Background: a robot's elbow motor is closed at the back by a plate that also carries the rear rotor bearing. Heights are from the housing's deck, on which the plate lies in an 80 mm bore.
- Bearing 20 x 32 x 7, from -3 to 4, with a wave washer above it that gives 110 N at 0.8 mm.
- The rotor's magnet ring ends at -3.5. Brake washers turn from 7 upward. The shaft between them is 20 mm thick.
- Three M3 standoffs screw through into the deck at 35 mm radius, at 60, 180 and 300°.
- A brake sleeve stands at 31 mm radius, 120°, on a 9.97 mm pilot, 1.8 long. It passes on sideways blows up to 900 N. Its M3 screws go through to the deck, 2.5 mm further out and 9 mm to each side. A small spring stands inside it.
- Three 1.6 mm motor leads, already plugged, rise at 35 mm radius, 240°. The harness passes at 0°, from 35 mm off the axis outward.
- Yearly need: 400.

What matters most is that the bearing runs true to the motor, so the plate is turned from 6061-T6 with its rim and bearing seat on one axis. The rim fits the 80 mm bore with 0.03 mm of play.

A 3 mm plate is enough between the screws. The bearing needs more height, so a boss of 38 mm diameter reaches from -3 to 6.5. That leaves 0.5 mm to the magnet ring below and to the brake washers above. The seat ends under a lip at 4.8, exactly the 0.8 mm that the wave washer needs. The lip's 27 mm opening clears the shaft.

The brake sleeve's pilot sits in a 10 mm recess, 2 mm deep. A blow of 900 N on about 1.5 mm of straight pilot makes 900 / (10 × 1.5) = 60 MPa, which the aluminium bears. The 1 mm floor left below it carries the spring and has a 2 mm vent.

A 7 mm notch, open to the rim, lets the motor leads in sideways with their plug on. A flat 33.5 mm from the axis lets the harness pass.

The part in FreeCAD (millimetres):

```python
"""Medium bearing plate."""

import math
import FreeCAD as App
import Part
from FreeCAD import Vector

FIT = 0.015
LEAD = 0.5  # lead-in of bores and spigots
CLEAR = {2: 2.4, 3: 3.4, 4: 4.5, 6: 6.6, 8: 9}
LEAD_NOTCH = 7
POST_ROOM = 5
PLATE_T = 3
PLATE_BOSS = 6.5
REAR_BEARING_TOP = 4
WAVE_HIGH = 0.8
GUIDE_LOW = 1
GUIDE_PILOT = 10
VENT_D = 2
GUIDE_EAR = (2.5, 9)


class Module:
    """A joint module. Its z runs from the output to the cap, its x out of the side port, and they cross at its origin."""

    def __init__(self, r, posts, post_r, cavity_x, bearing, stator_r, deck, brake_at, leads_at):
        self.r = r  # barrel
        self.posts = posts  # standoff columns and cap screws
        self.post_r = post_r
        self.cavity_x = cavity_x
        self.bearing = bearing  # number, bore, outside, width, inner ring's outside
        self.stator_r = stator_r
        self.deck = deck
        self.brake_at = brake_at
        self.leads_at = leads_at

    chamber_r = property(lambda m: m.post_r + POST_ROOM)
    bearing_r = property(lambda m: m.bearing[2] / 2)
    rear_bearing = property(lambda m: m.deck + REAR_BEARING_TOP - m.bearing[3])
    pin_r = property(lambda m: m.stator_r + 1)
    riser_r = property(lambda m: m.pin_r + 0.5 + LEAD_NOTCH / 2)
    board_flat = property(lambda m: m.cavity_x - 1.5)


MEDIUM = Module(
    r=43.5, posts=(60, 180, 300), post_r=35, cavity_x=35, bearing=(6804, 20, 32, 7, 23.8),
    stator_r=30, deck=12, brake_at=120, leads_at=240)


def corners(outline):
    """The outline with each corner (r, z, chamfer) replaced by the two ends of its chamfer."""
    out = []
    for i, p in enumerate(outline):
        if len(p) == 2:
            out.append(p)
            continue
        for q in (outline[i - 1], outline[(i + 1) % len(outline)]):
            share = p[2] / math.dist(p[:2], q[:2])
            out.append((p[0] + (q[0] - p[0]) * share, p[1] + (q[1] - p[1]) * share))
    return out


def section(outline):
    """A closed face through the corners of an outline."""
    points = [Vector(r, 0, z) for r, z in corners(outline)]
    return Part.Face(Part.makePolygon(points + points[:1]))


def polar(r, angle):
    return r * math.cos(math.radians(angle)), r * math.sin(math.radians(angle))


def circle_of(r, angles, z):
    return [Vector(*polar(r, a), z) for a in angles]


def brake_place(m):
    turn = App.Placement(Vector(0, 0, 0), App.Rotation(Vector(0, 0, 1), m.brake_at))
    return turn * App.Placement(Vector(m.pin_r, 0, 0), App.Rotation())


def guide_screws(m, z):
    return [brake_place(m).multVec(Vector(GUIDE_EAR[0], side * GUIDE_EAR[1], z)) for side in (1, -1)]


def bearing_plate_outline(m):
    low, boss, roof = m.rear_bearing - m.deck, m.bearing_r + 3, REAR_BEARING_TOP + WAVE_HIGH
    return [(boss, low, 0.3), (boss, 0), (m.chamber_r - FIT, 0, LEAD), (m.chamber_r - FIT, PLATE_T, 0.3), (boss, PLATE_T), (boss, PLATE_BOSS, 0.3),
            (m.bearing_r - 2.5, PLATE_BOSS), (m.bearing_r - 2.5, roof), (m.bearing_r, roof), (m.bearing_r, low, LEAD)]


def lead_notch(m):
    """Open to the rim, so that the motor's plug needn't pass. Its inner end keeps the leads 2.5 outside the brake's star, which turns above the plate and reaches 29 from the axis."""
    x, half = m.riser_r, LEAD_NOTCH / 2
    sides = Part.makePolygon([Vector(x, -half, 0), Vector(x + 10, -half, 0), Vector(x + 10, half, 0), Vector(x, half, 0)])
    end = Part.Arc(Vector(x, half, 0), Vector(x - half, 0, 0), Vector(x, -half, 0)).toShape()
    notch = Part.Face(Part.Wire(sides.Edges + [end]))
    notch.rotate(Vector(0, 0, 0), Vector(0, 0, 1), m.leads_at)
    return notch


m = MEDIUM

part = section(bearing_plate_outline(m)).revolve(Vector(0, 0, 0), Vector(0, 0, 1), 360)

# the harness passes here
part = part.cut(Part.makeBox(20, 2 * m.r, 20, Vector(m.board_flat, -m.r, -10)))

for at in circle_of(m.post_r, m.posts, -10) + guide_screws(m, -10):
    part = part.cut(Part.makeCylinder(CLEAR[3] / 2, 20, at))

part = part.cut(lead_notch(m).extrude(Vector(0, 0, PLATE_T)))

# seat of the brake sleeve's pilot and of the spring
part = part.cut(Part.makeCylinder(GUIDE_PILOT / 2, PLATE_T - GUIDE_LOW, brake_place(m).multVec(Vector(0, 0, GUIDE_LOW))))
part = part.cut(Part.makeCylinder(VENT_D / 2, 20, brake_place(m).multVec(Vector(0, 0, -10))))

result = part
Part.show(result)
```
